Inner half of a toy robot's right shoe, 60,000 a year. Datum: X backward from the ankle, Y up from the floor, Z toward the other foot; the halves meet at Z 0.

- Ankle: steel pins, 3 mm, at (0,28) and (11,28), end at Z 10. Lever eyes on them reach Z 5; the levers rise from there and swing 7 degrees each way.
- Sole: its rim is at Y 6. Pins of 2 mm at (-50,11) and (2,11), ending at Z 12, hold it to the shoe and carry two pawls. Each pawl may lift 8 degrees from level; its back is then the place to stop it. From 7.5 to 12.3 behind its pin the back is flat, at Y 15.5 when level; nearer the pin it slopes down. It runs from Z 2.9 to 5.3.
- Wheel axles at (-39,7.5) and (13,7.5) end at Z 8 and must not slide out.
- The outer half has posts for 2.3 mm screws at (-28,13) and (17,21.3), facing Z at -9 and -4.
- A toe cap's 3.9 mm peg enters from above at X -40, Z 0.
- The shin's lobe, 13 mm radius about (-5,30), swings beside the ankle from Z 13.1 outward. With the leg upright, the shin's lower edge is at Y 31.3 in front and 35.9 behind. No finger may get in.

Load: 50 N, forward or back.

The gap at the ankle opens and closes with every step, so the shoe fills it. It rises as part of a ball, 19.8 mm in radius about a point 0.9 mm ahead of the ankle, and the shin slides over it. Beside the ball a scoop of 19.5 mm radius leaves room for the shin's lobe.

The half is moulded in ABS with a 1.8 mm wall. Its inner features all point along Z, so the tool needs no slides for them.

The ankle pins sit in 7 mm sockets that start at Z 5.2, close to the lever eyes. The 50 N then bends the pins over a short length only. Smaller sockets take the sole's pins, so the sole needs no screws. Short ribs at Z 8.25 shut the axles in.

A 2.4 mm peg above each pawl stops it at 8 degrees, so that after a fall it drops back on its wheel.

Two screw wells reach across the joint to the outer half's posts, and their sockets line up the halves.

The part in build123d (millimetres):

```python
"""Right shoe inner."""

import math
from bisect import bisect
from collections import namedtuple
from functools import cache
from itertools import accumulate
from build123d import *

WALL = 1.8
THIN = 1.2  # ribs, flanges and small covers
DRAFT, RIB_DRAFT = 1.0, 0.6
SEAM = 0.05  # each half shell's rim stands back by this, so that its bosses meet first
PLAY = 0.25  # between mouldings that run on each other
SNUG = 0.05  # between mouldings that lie on each other
LEAD_IN = 0.3  # chamfer at the mouth of a bore and the tip of a pin
REACH = 60  # cutters and bosses run this far before they are trimmed
Screw = namedtuple("Screw", "d length head pilot clear boss well floor")
SMALL = Screw(2.3, 6, 4.4, 1.8, 2.6, 4.6, 5.0, 1.4)
SOCKET = 1.0  # a boss enters the well of the other half by this
ANKLE = 28
LINK_X = 11
SHOE = [(x, -h, h, -w, w, n) for x, h, w, n in ((-59.5, 3.5, 3, 2), (-58.5, 10.5, 8, 2.1), (-56, 18, 13.7, 2.2), (-51, 26, 19.7, 2.3), (-43, 32, 24, 2.3),
        (-34, 33.8, 25.3, 2.3), (-22, 33.5, 24.7, 2.4), (-8, 33, 23.7, 2.8), (6, 33, 24, 3.2), (17, 33, 22.5, 3.4), (24.5, 31, 15.5, 3.2), (27.5, 25, 6, 2.8))]
SOLE_TOP = 6
SCOOP, SCOOP_R, TOWER_Z = (-7.5, 34), 19.5, 12.8
INSTEP = [(-36, 55), (-27.7, 25.5), (-9, 25.5), (-6, 30.5), (19, 30.5), (32, 26), (32, 55)]  # stays 3 under the shin's edges
ANKLE_BALL, ANKLE_BALL_R = (-0.9, ANKLE), 19.8  # the shin's edges slide over it, so that no finger gets under them
BALL_TOP = [(-32, 55), (-32, 31.7), (5, 31.7), (9, 36.5), (32, 36.5), (32, 55)]  # inside the shin
SIDE_PADS = [(-46.5, 11.5, 19), (-45.5, 18.3, 15)]  # x, y, length
HEEL_RIBS = (17, 24)
SHOE_SCREWS = [(-28, 13, 9), (17, 21.3, 4)]
CAP_PEG_X, CAP_PEG_D = -40, 4
WHEELS = (-39, 13)
WHEEL_D = 15
TYRE_W = 5
PAWL_AT, BOGIE_Z = (-11, 3.5), 6.2  # the pawl's pin from the axle; the inside of the sole's cheeks
PAWL_BACK = 8
PAWL_LIFT = 8
PAWL_STOP_X, PAWL_STOP_D = 9, 2.4  # behind the pawl's pin
AXLE_D, AXLE_L, PAWL_PIN_L, PIN_D, ANKLE_PIN_L = 2, 16, 24, 3, 20
HUB_END = 5


def section(y, x0, x1, z0, z1, n, slope):
    """The outline at height y: x0 to x1 wide on the parting, z0 to z1 deep. n: 2 an ellipse, 3 full. Both halves lean in by slope."""
    x, half, edges = (x0 + x1) / 2, (x1 - x0) / 2, []
    for high in (z1, z0):
        lean = min(slope * abs(high), 0.6 * half)
        turns = [k * math.pi / 400 for k in range(401)]
        rise = [abs(math.sin(t)) ** (2 / n) if 0 < k < 400 else 0 for k, t in enumerate(turns)]
        fine = [(x + (half - lean * r) * math.copysign(abs(math.cos(t)) ** (2 / n), math.cos(t)), y, high * r) for t, r in zip(turns, rise)]
        run = [0, *accumulate(map(math.dist, fine, fine[1:]))]
        spots = [(bisect(run, s := run[-1] * k / 12) - 1, s) for k in range(1, 12)]
        points = [Vector(fine[i]) + (Vector(fine[i + 1]) - fine[i]) * ((s - run[i]) / (run[i + 1] - run[i])) for i, s in spots]
        ways = [Vector(-lean, 0, way * high).normalized() * (run[-1] / 12) for way in (1, -1)]
        edges.append(Edge.make_spline([Vector(fine[0]), *points, Vector(fine[-1])], ways, parameters=list(range(13)), scale=False))
    return Wire(edges)


def even(rows, count):
    """Rows at even steps, on curves that pass through the given ones and never overshoot them."""
    steps = [math.hypot(b[0] - a[0], max(abs(v - u) for u, v in zip(a[1:5], b[1:5]))) for a, b in zip(rows, rows[1:])]
    rates = [[(v - u) / h for u, v in zip(a, b)] for a, b, h in zip(rows, rows[1:], steps)]
    slopes = [rates[0], *([2 * p * q / (p + q) if p * q > 0 else 0 for p, q in zip(a, b)] for a, b in zip(rates, rates[1:])), rates[-1]]
    out = []
    for i in range(count):
        s, k = i * sum(steps) / (count - 1), 0
        while k < len(steps) - 1 and s > steps[k]:
            s, k = s - steps[k], k + 1
        t, h = s / steps[k], steps[k]
        out.append([(1 + 2 * t) * (1 - t) ** 2 * a + t * (1 - t) ** 2 * h * p + t * t * (3 - 2 * t) * b + t * t * (t - 1) * h * q
                    for a, b, p, q in zip(rows[k], rows[k + 1], slopes[k], slopes[k + 1])])
    return out


def body(rows, inset=0.0, count=14):
    """A smooth solid along Y through rows (y, x0, x1, z0, z1, n); its skin lies inset under the one that the rows give."""
    rows, wires = even(rows, count), []
    for k, (y, x0, x1, z0, z1, n) in enumerate(rows):
        a, b = rows[max(k - 1, 0)], rows[min(k + 1, count - 1)]
        leans = [math.atan2((b[i] - a[i]) * way, b[0] - a[0]) for i, way in ((1, -1), (2, 1), (3, -1), (4, 1))]
        mean = sum(leans) / 4
        d0, d1, d2, d3 = (inset * (1 - math.sin(mean) * math.sin(t)) / math.cos(t) for t in leans)
        steep = min(1 / math.cos(max(map(abs, leans[:2]))), 4)
        wires.append(section(y + inset * math.sin(mean), x0 + d0, x1 - d1, z0 + d2, z1 - d3, n, lean(steep, DRAFT)))
    return Solid.make_loft(wires)


def lean(height, degrees=RIB_DRAFT):
    return abs(height) * math.tan(math.radians(degrees))


def polar(radius, degrees):
    return radius * math.cos(math.radians(degrees)), radius * math.sin(math.radians(degrees))


def peg(x, y, d, z0, z1, draft=RIB_DRAFT):
    """A round boss or core pin at x, y: d across at z0, and wider by its draft at z1."""
    plane = Plane((x, y, z0), x_dir=(1, 0, 0), z_dir=(0, 0, z1 - z0))
    if not draft:
        return Solid.make_cylinder(d / 2, abs(z1 - z0), plane)
    return Solid.make_cone(d / 2, d / 2 + math.copysign(lean(z1 - z0, abs(draft)), draft), abs(z1 - z0), plane)


def lead_in(x, y, d, z, way):
    """The chamfer at z of a bore d across that opens toward way."""
    return peg(x, y, d - LEAD_IN, z - way * 1.5 * LEAD_IN, z + way * LEAD_IN / 10, 45)


def rib(x0, x1, y0, y1, z0, z1, draft=RIB_DRAFT):
    """A rib or pocket of these sizes at z0, wider by its draft at z1."""
    grow = math.copysign(lean(z1 - z0, abs(draft)), draft)
    ends = [Wire.make_polygon([(min(x0, x1) - g, y0 - g, z), (max(x0, x1) + g, y0 - g, z), (max(x0, x1) + g, y1 + g, z), (min(x0, x1) - g, y1 + g, z)])
            for z, g in ((z0, 0), (z1, grow))]
    return Solid.make_loft(ends, ruled=True)


def slab(y0, y1, half=REACH, draft=RIB_DRAFT):
    """What lies between two heights; both faces lean in from the parting, for draft."""
    drop = lean(half, draft)
    outline = [(y0, 0), (y0 + drop, half), (y1 - drop, half), (y1, 0), (y1 - drop, -half), (y0 + drop, -half)]
    return Solid.extrude(Face(Wire.make_polygon([(-4 * REACH, y, z) for y, z in outline])), (8 * REACH, 0, 0))


def egg(at, long, wide, turn=0):
    """A spheroid with semi-axes long and wide; its axis lies in XY, turn degrees from X."""
    with BuildPart() as spheroid:
        with BuildSketch():
            Ellipse(long, wide)
            split(bisect_by=Plane.XZ)
        revolve(axis=Axis.X)
    return spheroid.solid().moved(Location(at, (0, 0, turn)))


def prism(outline, z0, z1, draft=RIB_DRAFT):
    """A face of the XY plane drawn from z0 to z1, and narrower by its draft at z1."""
    if draft < 0:
        return prism(grown(outline, lean(z1 - z0, -draft)), z1, z0, -draft)
    solid = Solid.extrude_taper(outline if outline.normal_at().Z > 0 else -outline, (0, 0, abs(z1 - z0)), draft)
    return (solid if z1 > z0 else solid.mirror(Plane.XY)).moved(Pos(Z=z0))


def grown(outline, by, kind=Kind.INTERSECTION):
    """A face that is larger all round."""
    return Face(outline.outer_wire().offset_2d(by, kind)) if by else outline


def polygon(points):
    """A face of the XY plane through points that run anticlockwise."""
    return Face(Wire.make_polygon([Vector(*p) for p in points]))


def within(skin, features):
    """Bosses and ribs, trimmed so that they end inside the wall."""
    return [solid for feature in features for solid in (feature & skin).solids()]


def well(screw, x, y, z, way, length=REACH):
    """The boss on the screw head's side, with room for the socket that locates the post."""
    return peg(x, y, screw.well + 2 * THIN, z - way * SOCKET, z + way * length)


def well_hole(screw, x, y, z, way, length=REACH):
    """The head's well, the shank's hole and the post's socket."""
    return [peg(x, y, screw.well, z + way * screw.floor, z + way * (length + 1)), peg(x, y, screw.clear, z - way, z + way * 2 * screw.floor, 0),
            peg(x, y, screw.boss + 2 * SNUG, z, z - way * 2 * SOCKET, 5)]


WHEEL_Y = WHEEL_D / 2
PAWL_PINS = [(x + PAWL_AT[0], WHEEL_Y + PAWL_AT[1]) for x in WHEELS]


@cache
def shoe_skin(inset=0.0):
    return body(SHOE, inset, 17).moved(Pos(Y=SOLE_TOP) * Rot(Z=-90))


def above(line, inset):
    """Cuts away what lies over a line seen from the side."""
    return prism(grown(polygon(line), inset), 0, 30, -RIB_DRAFT)


def ankle_ball(inset):
    """Rises inside the shin, between its lobes."""
    ball = Solid.make_sphere(ANKLE_BALL_R - inset, Plane((*ANKLE_BALL, 0), x_dir=(0, -1, 0), z_dir=(0, 0, 1)))
    return (ball & rib(-REACH, REACH, 0, REACH, SEAM, TOWER_Z - inset, 0)).cut(above(BALL_TOP, inset))


@cache
def shoe_body(inset=0.0):
    """The half on the +Z side, with the scoop in which the leg's lobe swings."""
    scoop = peg(*SCOOP, 2 * (SCOOP_R + inset), TOWER_Z - inset, 30, 2)
    heel = slab(-2 * REACH, SHOE[-1][0] - SNUG - inset, REACH, 2).moved(Rot(Z=-90))
    return (shoe_skin(inset) & heel).split(Plane.XY.offset(SEAM), Keep.TOP).cut(above(INSTEP, inset)).cut(scoop).fuse(ankle_ball(inset))


def shoe_notches():
    """For the two levers on the ankle pins, and for the toe cap's peg."""
    return [rib(-6.5, LINK_X + 4, ANKLE + 1, REACH, HUB_END + PLAY, -1, 2), peg(0, CAP_PEG_X, CAP_PEG_D + 2 * SNUG, ANKLE + 2, REACH, 0).moved(Plane.ZX.location)]


def pawl_stops():
    """A peg over each pawl's back: when the toy falls, the pawl lifts no further, and drops back on its wheel."""
    run, rise = polar(1, PAWL_LIFT)
    high = (PAWL_BACK - PAWL_AT[1] + PAWL_STOP_D / 2 + PAWL_STOP_X * rise) / run
    return [peg(x + PAWL_STOP_X, y + high, PAWL_STOP_D, TYRE_W / 2 + 0.4, 30) for x, y in PAWL_PINS]


@cache
def shoe_half():
    with BuildPart() as half:
        add(shoe_body())
        with BuildSketch(Plane.XY.offset(10)):  # two raised pads on the side
            for x, y, length in SIDE_PADS:
                with Locations((x, y)):
                    SlotOverall(length, 4.6)
        pads = extrude(amount=20, mode=Mode.PRIVATE)
        add(pads & shoe_skin(-0.45))
        add([egg((SHOE[-1][0] - 4.2 - (y - HEEL_RIBS[0]) * 0.03, y, 0), 2.4, 5.6, 90).split(Plane.XY.offset(SEAM), Keep.TOP) for y in HEEL_RIBS])
        add(shoe_body(WALL), mode=Mode.SUBTRACT)
        add(slab(SOLE_TOP + SNUG, REACH), mode=Mode.INTERSECT)
        sockets = [peg(x, ANKLE, PIN_D + 4, HUB_END + 0.2, 30) for x in (0, LINK_X)] + [peg(x, y, AXLE_D + 2.4, BOGIE_Z + 1.8, 30) for x, y in PAWL_PINS]
        stops = [rib(x - 0.8, x + 0.8, WHEEL_Y - 1.1, WHEEL_Y + 2, AXLE_L / 2 + PLAY, 30) for x in WHEELS]  # shut the axles in
        add(within(shoe_body(WALL / 2), sockets + stops + pawl_stops()))
        add([peg(x, ANKLE, PIN_D + 0.1, ANKLE_PIN_L / 2 + 0.2, 0) for x in (0, LINK_X)], mode=Mode.SUBTRACT)
        add([peg(x, y, AXLE_D + 0.1, PAWL_PIN_L / 2 + 0.2, 0) for x, y in PAWL_PINS], mode=Mode.SUBTRACT)
        add([lead_in(x, ANKLE, PIN_D + 0.2, HUB_END + 0.2, -1) for x in (0, LINK_X)] + [lead_in(x, y, AXLE_D + 0.2, BOGIE_Z + 1.8, -1) for x, y in PAWL_PINS], mode=Mode.SUBTRACT)
        add(shoe_notches(), mode=Mode.SUBTRACT)
    return half.part


@cache
def make_right_shoe_inner():
    with BuildPart() as half:
        add(shoe_half())
        add(within(shoe_skin(WALL / 2), [well(SMALL, x, y, -z, 1, 40) for x, y, z in SHOE_SCREWS]))
        add([hole for x, y, z in SHOE_SCREWS for hole in well_hole(SMALL, x, y, -z, 1, 40)], mode=Mode.SUBTRACT)
    return half.part


result = make_right_shoe_inner()
```
